To make a 6 mm laser beam parallel, an expander's 12.5 × 2.5 mm lens must move 2 mm each way along its barrel and then lock, in a mount that also carries a turning ring with a wave plate. Measured from the shoulder where the barrel steps from 19.95 mm to an M16 × 0.5 nose (its thread cut 0.1 mm undersize, by what hard anodising adds to both threads), the nose runs 10 mm ahead and a groove 7 mm wide and 18.5 mm across is centred 7 mm behind; at mid-travel the lens's front face belongs 16.5 mm ahead, and the ring, which has a 16 mm socket 6.5 mm deep and an M3 set screw 3 mm from its rear face, must start at most 23 mm ahead. The barrel's support stands 28 mm behind the shoulder and a supply module 33 mm from the axis; 1,000 mounts a year must bear 15 g in shipping and work in clean-room air.

Focusing needs fine travel without tilting the lens, so thread and guide are separate. The M16 × 0.5 thread moves the lens 0.5 mm a turn. Behind it, a 20.05 mm bore slides on the barrel with at most 0.1 mm of play over at least 13 mm, which limits tilt to 0.1 / 13, or 0.4°. At full outward travel 5.5 mm of thread still engages.

An M3 set screw, 9 mm from the rear, runs in the barrel's groove. It locks the cell and ends its travel at (7 − 3) / 2 = 2 mm each way. The 26 mm outside gives it 3 mm of thread.

The lens goes in from the rear, through the thread, onto a ledge 1.4 mm wide. The nose never comes closer to it than 2 mm. In front, a 15.9 mm spigot carries the ring, and a 3.4 mm groove holds the ring's screw tip while it is turned. The cell is turned from 6061-T6 and hard anodised black.

The model, in OpenSCAD:

```openscad
// Focus cell. It screws the collimating lens along the barrel; its set screw locks it, and ends its travel in the barrel's groove.
// z runs ahead from the cell's rear face; at mid-travel the barrel's shoulder stands at z = 16.

$fn = 96;

GLUE = 0.1;
BARREL_D = 20;
BARREL_BORE = 9.8;
SPIGOT_D = 16;
SPIGOT = 6;
OPTIC_D = 12.5;
OPTIC_SEAT = 3;
FOCUS_D = 26;
FOCUS_PILOT = 18;
FOCUS_THREAD = 16;
FOCUS_PITCH = 0.5;
FOCUS_NOSE = 10;
FOCUS_LOCK = 9;
FOCUS_TAPPED = FOCUS_PILOT + FOCUS_NOSE + 1.5 * FOCUS_PITCH;
LENS_SEAT = FOCUS_PILOT + FOCUS_NOSE + 3 * FOCUS_PITCH + OPTIC_SEAT;
FOCUS_WIDTH = LENS_SEAT + 2;
TRACK_D = 15;
TRACK = 3.4;
SLIP = 0.1;  // the hard anodising takes half of this play

// A round piece from its outside and its bore, both as [diameter, z] from the same end.
module turned(outside, inside) {
    points = concat(outside, [for (i = [len(inside) - 1 : -1 : 0]) inside[i]]);
    rotate_extrude()
        polygon([for (p = points) [p[0] / 2, p[1]]]);
}

// What a groove between two heights takes from a round piece.
module groove(ends, d) {
    rotate_extrude()
        translate([d / 2, ends[0]])
            square([d / 2, ends[1] - ends[0]]);
}

// A rim, and ahead of it the spigot that a wave plate ring turns on.
function nose(shoulder, d) =
    let (tip = shoulder + SPIGOT, fit = SPIGOT_D - SLIP)
    [[d - 0.6, 0], [d, 0.3], [d, shoulder - 0.3], [d - 0.6, shoulder],
     [fit, shoulder], [fit, tip - 0.5], [fit - 1, tip]];

// The ends of a spigot's groove, where the tips of set screws keep two pieces together while they are adjusted.
function track(shoulder) = [for (s = [-1, 1]) shoulder + (SPIGOT + s * TRACK) / 2];

// The way of a set screw out from the axis.
module radial(z) {
    translate([0, 0, z])
        rotate([-90, 0, 0])
            children();
}

BARREL_FIT = BARREL_D - SLIP / 2;
FOCUS_CORE = FOCUS_THREAD - FOCUS_PITCH;
FOCUS_INSIDE = [
    [BARREL_D + 1, 0],
    [BARREL_FIT + SLIP, 0.5],
    [BARREL_FIT + SLIP, FOCUS_PILOT],
    [FOCUS_CORE, FOCUS_PILOT],
    [FOCUS_CORE, LENS_SEAT - OPTIC_SEAT],
    [OPTIC_D + GLUE, LENS_SEAT - OPTIC_SEAT],
    [OPTIC_D + GLUE, LENS_SEAT],
    [BARREL_BORE, LENS_SEAT]
];

difference() {
    turned(nose(FOCUS_WIDTH, FOCUS_D),
           concat(FOCUS_INSIDE, [[BARREL_BORE, FOCUS_WIDTH + SPIGOT]]));
    cylinder(d = FOCUS_THREAD, h = FOCUS_TAPPED);
    groove(track(FOCUS_WIDTH), TRACK_D);
    radial(FOCUS_LOCK)
        cylinder(d = 3, h = FOCUS_D);
}
```
